- Keeps the four propellers of a 39 g indoor quadcopter off walls; replaceable by itself.
- Datum: floor under the centre, mm. Motor axes at x, y = ±32.
- Blades sweep a 26.3 radius about each axis, z 41.5 to 46; hub tops z 47.5.
- Fixing points: three round 1.85 bores round each motor, open upward at z 28.2 and 4.7 deep. They lie 6.5 from the axis, one on the outward diagonal and one 79° to each side.
- Motor pods between the bores: 4.8 radius at z 25.2, 4.75 at z 28.2, 4.6 at z 36.6. Each bore stands in a round boss 3.3 across, joined to the pod by a neck 2.6 wide.
- Flat wall at 1 m/s, aircraft tilted up to 20°: 0.0195 J, possibly all on one corner. No blade may touch.
- Whole aircraft goes into a tray 145 square and 55 deep.
- Yearly need: 100,000.

The guard must bend and recover, so I choose PA6, moulded in one piece. One band follows the outer side of all four propellers and turns inward between them; closed rings would add material where no wall reaches. The band is an L, 3.4 mm high with a flange out to 32 mm radius, which stiffens it both ways. Thin ties cross the inward bends.

It lies below the blades. At 20° of tilt a blade tip still stays about 3 mm behind the flange. Bumpers at the corners, two at each, rise to z 47.5, level with the hubs.

Three struts join each bumper to a half collar with three pins, which the two bumpers of a corner share. The pins are hexagons 1.9 mm across corners, so only the corners bite in the bores. I estimate 10 N of grip a pin.

Stopping within 3 mm peaks near 13 N. I expect a bumper to yield at 14 N but the bare band at 7 N. With a single bumper on each diagonal, an aircraft turned 5° from square to a wall would strike with the bare band of one corner alone, 6 N too weak. So each corner has two bumpers, 22.5° to each side of the diagonal; their tabs, out to 33.8 mm radius, meet any flat wall 1 mm or more ahead of the band. They make the guard 130 mm square, which the tray still takes.

The second bumpers add about 1.7 g. At 40.7 g the aircraft brings 0.0204 J, and the peak is 2 × 0.0204 / 0.003 = 13.6 N. That is close under a bumper's 14 N, so bumper and band both still need testing, the bumper also at its tab's corner, where a nearly square wall meets it.

The model, in FreeCAD:

```python
"""Guard."""

from math import atan2, cos, degrees, pi, radians, sin, sqrt, tan
import FreeCAD as App
import Part
from FreeCAD import Vector

MOTOR_PITCH = 64
REACH = MOTOR_PITCH / sqrt(2)
CORNERS = {"front right": 45, "front left": 135, "rear left": 225, "rear right": 315}
HEIGHT = 47.5
ROOT_R = 0.3  # where a wall meets a floor or flange
POD_NOTCH = 28.2
SOCKET_R, SOCKET_ANGLE = 6.5, 79  # one socket for the guard faces outward, and one lies to each side
BUMPER_TURN = 22.5  # two bumpers at each corner, one to each side of the diagonal
SIDE_PIN, MIDDLE_PIN = [(SOCKET_R * cos(radians(angle)), SOCKET_R * sin(radians(angle))) for angle in (SOCKET_ANGLE - BUMPER_TURN, -BUMPER_TURN)]  # x toward the left bumper
SOCKET_D = 3.3
SOCKET_TOP = POD_NOTCH
PIN_D = 1.9
PIN_L = 4
PIN_SEAT = 2.6
BAND_R, BAND_T, BAND_BOTTOM, BAND_TOP = 30.2, 0.7, 36.6, 40
FLANGE_R, FLANGE_T = 32, 0.65
BEND_R = 6.8  # to the middle of the band's wall
BEND_SPAN = BAND_R + BAND_T / 2 + BEND_R
BEND_AT = MOTOR_PITCH / 2 + sqrt(BEND_SPAN**2 - (MOTOR_PITCH / 2) ** 2)
TIE_AT, TIE_W = 47.9, 1
BUMPER_W = (16.8, 13.6, 6.6)  # at the band, at the band's top, at its own top
BUMPER_FACE = ((29.9, 33), (30.4, HEIGHT))  # its inner face: radius and height
BUMPER_BACK, TAB_R, TAB_W = 31.2, 33.8, 12
NECK_W, NECK_FLARE, KNEE_R = 4.6, 3.6, 26.5
STRUT_T, STRUT_H, STRUT_FALL_X = 0.8, 1.4, (9, 20)  # level with the collar, then falling to that height
STRUT_ROOT_W, STRUT_ROOT_X = 3, (8.5, 11.5)  # the middle strut is wide at the collar, where it joins the middle pin's head, and narrows between these
STRUT_PATH = [SIDE_PIN, (8, 4.6), (14, 3.4), (26.3, 1.75)]
WEB_X, KNEE_WEB_X, WEB_T = (7, 13.5), 22, 0.65
KEEL_T, KEEL_BACK, KEEL_DEPTH = 1.5, 32.1, (3.4, 1.4)  # depth at the pod and at the knee
COLLAR_R, COLLAR_T, COLLAR_TOP, APRON_BOTTOM = 4.9, 0.9, 30.2, 25.2
APRON_ANGLES = (19, 60)  # between the sockets
PIN_HEAD_D = 2.3
ORIGIN, Y, Z = Vector(0, 0, 0), Vector(0, 1, 0), Vector(0, 0, 1)


def corner(angle):
    """The place of an arm's own coordinates."""
    turn = App.Rotation(Z, angle)
    return App.Placement(turn.multVec(Vector(REACH, 0, 0)), turn)


def socket_places():
    """The guard's three sockets on a pod, x pointing away from the motor."""
    turns = [App.Rotation(Z, angle) for angle in (-SOCKET_ANGLE, 0, SOCKET_ANGLE)]
    return [App.Placement(turn.multVec(Vector(SOCKET_R, 0, 0)), turn) for turn in turns]


def polygon_face(points):
    return Part.Face(Part.makePolygon(points + points[:1]))


def plate(points, bottom, thickness):
    """A flat outline (x, y), extruded upward."""
    return polygon_face([Vector(x, y, bottom) for x, y in points]).extrude(Vector(0, 0, thickness))


def upright(points, thickness, y=0):
    """A side outline (x, z), with its thickness centred on y."""
    return polygon_face([Vector(x, y - thickness / 2, z) for x, z in points]).extrude(Vector(0, thickness, 0))


def turned(face, start, end):
    """A section in the XZ plane, revolved about Z between two angles."""
    return face.rotated(ORIGIN, Z, start).revolve(ORIGIN, Z, end - start)


def band_section(flip=False):
    """The band's L section about a motor's axis, or about the centre of an inward bend."""
    points = [(BAND_R, BAND_BOTTOM), (FLANGE_R, BAND_BOTTOM), (FLANGE_R, BAND_BOTTOM + FLANGE_T), (BAND_R + BAND_T + 0.05, BAND_BOTTOM + FLANGE_T), (BAND_R + BAND_T, BAND_TOP), (BAND_R + 0.05, BAND_TOP)]
    points = [Vector(BEND_SPAN - r if flip else r, 0, z) for r, z in points]
    root = points[3]
    along = (points[2] - root).normalize()
    up = (points[4] - root).normalize()
    half = along.getAngle(up) / 2
    start = root + along * (ROOT_R / tan(half))
    end = root + up * (ROOT_R / tan(half))
    middle = root + (along + up).normalize() * (ROOT_R / sin(half) - ROOT_R)
    sides = Part.makePolygon([end, points[4], points[5], points[0], points[1], points[2], start])
    return Part.Face(Part.Wire(sides.Edges + [Part.Arc(start, middle, end).toShape()]))


def bumper():
    (face_r, face_z), top = BUMPER_FACE
    knee = (KNEE_R, SOCKET_TOP + STRUT_H)
    section = [(KNEE_R - 0.6, SOCKET_TOP), (KNEE_R + 0.4, SOCKET_TOP), (BUMPER_BACK - 0.5, face_z - 0.7), (BUMPER_BACK - 0.4, BAND_BOTTOM), (BUMPER_BACK, BAND_BOTTOM),
               (BUMPER_BACK - 0.15, HEIGHT), top, (face_r, face_z), knee, (KNEE_R - 0.6, knee[1])]
    pad = turned(polygon_face([Vector(r, 0, z) for r, z in section]), -20, 20)

    side = [(NECK_W / 2, SOCKET_TOP), (NECK_W / 2, BAND_BOTTOM - 1), (BUMPER_W[0] / 2, BAND_BOTTOM),
            (BUMPER_W[0] / 2 - 0.05, BAND_TOP + 0.2), (BUMPER_W[1] / 2, BAND_TOP + 0.2)]
    lower = Part.makePolygon([Vector(0, -y, z) for y, z in reversed(side)] + [Vector(0, y, z) for y, z in side])
    start, end = Vector(0, *side[-1]), Vector(0, BUMPER_W[2] / 2, HEIGHT)
    bulge = (end - start).cross(Vector(1, 0, 0)).normalize() * 0.15
    flank = Part.Arc(start, (start + end) * 0.5 + bulge, end).toShape()
    across = Part.makeLine(end, Vector(0, -end.y, end.z))
    outline = Part.Face(Part.Wire(lower.Edges + [flank, across, flank.mirror(ORIGIN, Y)])).extrude(Vector(TAB_R, 0, 0))
    outline = outline.makeFillet(1.2, [e for e in outline.Edges
                                       if e.BoundBox.XLength > 1 and abs(e.CenterOfMass.z - HEIGHT) < 0.01])
    outline = outline.makeFillet(NECK_FLARE, [e for e in outline.Edges
                                              if e.BoundBox.XLength > 1 and abs(e.CenterOfMass.z - (BAND_BOTTOM - 1)) < 0.01
                                              and abs(abs(e.CenterOfMass.y) - NECK_W / 2) < 0.01])
    pad = pad.common(outline)

    # flat tab that meets a wall first
    base = Vector(0, 0, BAND_BOTTOM)
    tab = Part.makeCylinder(TAB_R, FLANGE_T, base).cut(Part.makeCylinder(BAND_R + BAND_T / 2, FLANGE_T, base)).rotated(ORIGIN, Z, 180)
    tab = tab.common(plate([(BAND_R - 1, -BUMPER_W[0] / 2 - 1), (TAB_R + 0.5, -TAB_W / 2 + 0.4), (TAB_R + 0.5, TAB_W / 2 - 0.4), (BAND_R - 1, BUMPER_W[0] / 2 + 1)], BAND_BOTTOM, FLANGE_T))
    tab = tab.makeFillet(2, [e for e in tab.Edges
                             if e.BoundBox.ZLength > FLANGE_T / 2 and e.CenterOfMass.x > TAB_R - 1])
    return pad.fuse(tab).removeSplitter()


def guard_pin():
    sections = []
    for z, d in ((SOCKET_TOP - PIN_L, PIN_D - 0.5), (SOCKET_TOP - PIN_SEAT, PIN_D), (SOCKET_TOP - 0.2, PIN_D), (SOCKET_TOP, PIN_D + 0.2)):
        points = [Vector(d / 2 * cos(i * pi / 3), d / 2 * sin(i * pi / 3), z) for i in range(6)]
        sections.append(Part.makePolygon(points + points[:1]))
    pin = Part.makeLoft(sections, True, True)
    head = Part.makeCylinder(PIN_HEAD_D / 2, COLLAR_TOP + 0.1 - SOCKET_TOP, Vector(0, 0, SOCKET_TOP))
    head = head.makeFillet(0.4, [e for e in head.Edges if e.CenterOfMass.z > COLLAR_TOP])
    return pin.fuse(head)


def side_strut():
    """The curved strut from the side pin to the knee."""
    path = Part.BSplineCurve()
    path.interpolate([Vector(x, y, SOCKET_TOP) for x, y in STRUT_PATH])
    path = path.toShape()
    first, last = path.ParameterRange
    left, right = [], []
    steps = 40
    for i in range(steps + 1):
        t = first + (last - first) * i / steps
        point = path.valueAt(t)
        offset = Z.cross(path.tangentAt(t)).normalize() * (STRUT_T / 2)
        left.append(point + offset)
        right.append(point - offset)
    right.reverse()
    left_side, right_side = Part.BSplineCurve(), Part.BSplineCurve()
    left_side.interpolate(left)
    right_side.interpolate(right)
    outline = Part.Wire([left_side.toShape(), Part.makeLine(left[-1], right[0]),
                         right_side.toShape(), Part.makeLine(right[-1], left[0])])
    return Part.Face(outline).extrude(Vector(0, 0, COLLAR_TOP - SOCKET_TOP))


def struts():
    height = COLLAR_TOP - SOCKET_TOP
    (pin_x, pin_y), (knee_x, knee_y), half = MIDDLE_PIN, STRUT_PATH[-1], STRUT_T / 2  # the inner strut runs straight from the middle pin
    inner = plate([(pin_x, pin_y - half), (knee_x, -knee_y - half), (knee_x, half - knee_y), (pin_x, pin_y + half)], SOCKET_TOP, height)
    middle = Part.makeBox(KNEE_R - SOCKET_R - 0.2, STRUT_T, height, Vector(SOCKET_R, -half, SOCKET_TOP))
    root = [(COLLAR_R + COLLAR_T / 2, STRUT_ROOT_W / 2), (STRUT_ROOT_X[0], STRUT_ROOT_W / 2), (STRUT_ROOT_X[1], STRUT_T / 2)]
    wide = plate([(x, -y) for x, y in root] + root[::-1], SOCKET_TOP, height)
    three = side_strut().multiFuse([inner, middle, wide]).removeSplitter()
    fall = upright([(STRUT_FALL_X[0], COLLAR_TOP), (STRUT_FALL_X[1], SOCKET_TOP + STRUT_H), (TAB_R, SOCKET_TOP + STRUT_H), (TAB_R, COLLAR_TOP)], 2 * SOCKET_R)
    return three.cut(fall)


def band_quarter():
    """One lobe of the band and the next inward bend."""
    half_bend = degrees(atan2(MOTOR_PITCH / 2, BEND_AT - MOTOR_PITCH / 2))
    half_lobe = 45 + half_bend
    lobe = turned(band_section(), -half_lobe, half_lobe)
    centre = Vector(BEND_SPAN * cos(radians(half_lobe)), BEND_SPAN * sin(radians(half_lobe)), 0)
    section = band_section(flip=True).rotated(ORIGIN, Z, half_lobe + 180).translated(centre)
    bend = section.revolve(centre, Vector(0, 0, -1), 2 * half_bend)
    # tie across the bend
    tie = Part.makeBox(TIE_W, 2 * BEND_R, FLANGE_T, Vector(TIE_AT - BEND_AT - TIE_W / 2, -BEND_R, BAND_BOTTOM))
    tie = tie.common(Part.makeCylinder(BEND_R, FLANGE_T, Vector(0, 0, BAND_BOTTOM)))
    tie = tie.rotated(ORIGIN, Z, 45).translated(centre)
    return lobe.fuse(bend).fuse(tie).removeSplitter()


def bumper_limb():
    """A corner's left bumper with its struts, x toward the bumper."""
    # two webs between them
    webs = [
        plate([(WEB_X[0], MIDDLE_PIN[1]), (WEB_X[1], MIDDLE_PIN[1]), (WEB_X[1], STRUT_PATH[2][1]), (WEB_X[0], STRUT_PATH[1][1] + 0.2)], SOCKET_TOP, WEB_T),
        plate([(x, side * STRUT_PATH[-1][1] * grow) for x, side, grow in ((KNEE_WEB_X, -1, 1.3), (KNEE_R, -1, 1), (KNEE_R, 1, 1), (KNEE_WEB_X, 1, 1.3))], SOCKET_TOP, WEB_T),
    ]
    (face_r, face_z), strut_top = BUMPER_FACE[0], SOCKET_TOP + STRUT_H
    heel, root, tip = SOCKET_R + SOCKET_D / 2 + 0.1, SOCKET_TOP - KEEL_DEPTH[0], SOCKET_TOP - KEEL_DEPTH[1]
    keel = upright([(heel, SOCKET_TOP), (heel + 0.05, root), (heel + 1, root), (KNEE_R + 0.8, tip), (KEEL_BACK - 0.1, face_z - 0.5), (KEEL_BACK, BAND_BOTTOM),
                    (face_r + 0.5, BAND_BOTTOM), (face_r + 0.5, face_z - 0.4), (KNEE_R, SOCKET_TOP)], KEEL_T)
    ribs = []
    for y in (-STRUT_PATH[-1][1], 0, STRUT_PATH[-1][1]):  # the struts go on as ribs up the neck
        ribs.append(upright([(KNEE_R - 0.5, strut_top - 0.1), (KNEE_R + 0.5, strut_top - 0.1), (face_r + 0.4, face_z), (face_r + 0.2, face_z + 1.2)], STRUT_T - 0.04, y))
    limb = bumper().fuse(struts()).removeSplitter()
    limb = limb.multiFuse(webs).removeSplitter()
    limb = limb.fuse(keel).removeSplitter()
    return limb.multiFuse(ribs).removeSplitter()


def guard_quarter():
    """One lobe with its two bumpers, struts, collar and pins, and the next inward bend."""
    limb = bumper_limb()
    left = limb.rotated(ORIGIN, Z, BUMPER_TURN)
    right = limb.mirror(ORIGIN, Y).rotated(ORIGIN, Z, -BUMPER_TURN)
    near, far = APRON_ANGLES  # half collar and its two aprons
    collar = []
    for bottom, top, start, end in ((SOCKET_TOP, COLLAR_TOP, -SOCKET_ANGLE, SOCKET_ANGLE), (APRON_BOTTOM, SOCKET_TOP, near, far), (APRON_BOTTOM, SOCKET_TOP, -far, -near)):
        section = polygon_face([Vector(COLLAR_R, 0, bottom), Vector(COLLAR_R + COLLAR_T, 0, bottom),
                                Vector(COLLAR_R + COLLAR_T, 0, top), Vector(COLLAR_R, 0, top)])
        collar.append(turned(section, start, end))
    collar = collar[0].multiFuse(collar[1:]).removeSplitter()
    pin = guard_pin()
    pins = [pin.transformed(place.toMatrix()) for place in socket_places()]
    quarter = band_quarter().fuse(left).fuse(right).removeSplitter()
    quarter = quarter.fuse(collar).removeSplitter()
    return quarter.multiFuse(pins).removeSplitter()


def make_guard():
    quarter = guard_quarter()
    quarters = [quarter.transformed(corner(angle).toMatrix()) for angle in CORNERS.values()]
    return quarters[0].multiFuse(quarters[1:]).removeSplitter()


result = make_guard()
Part.show(result)
```
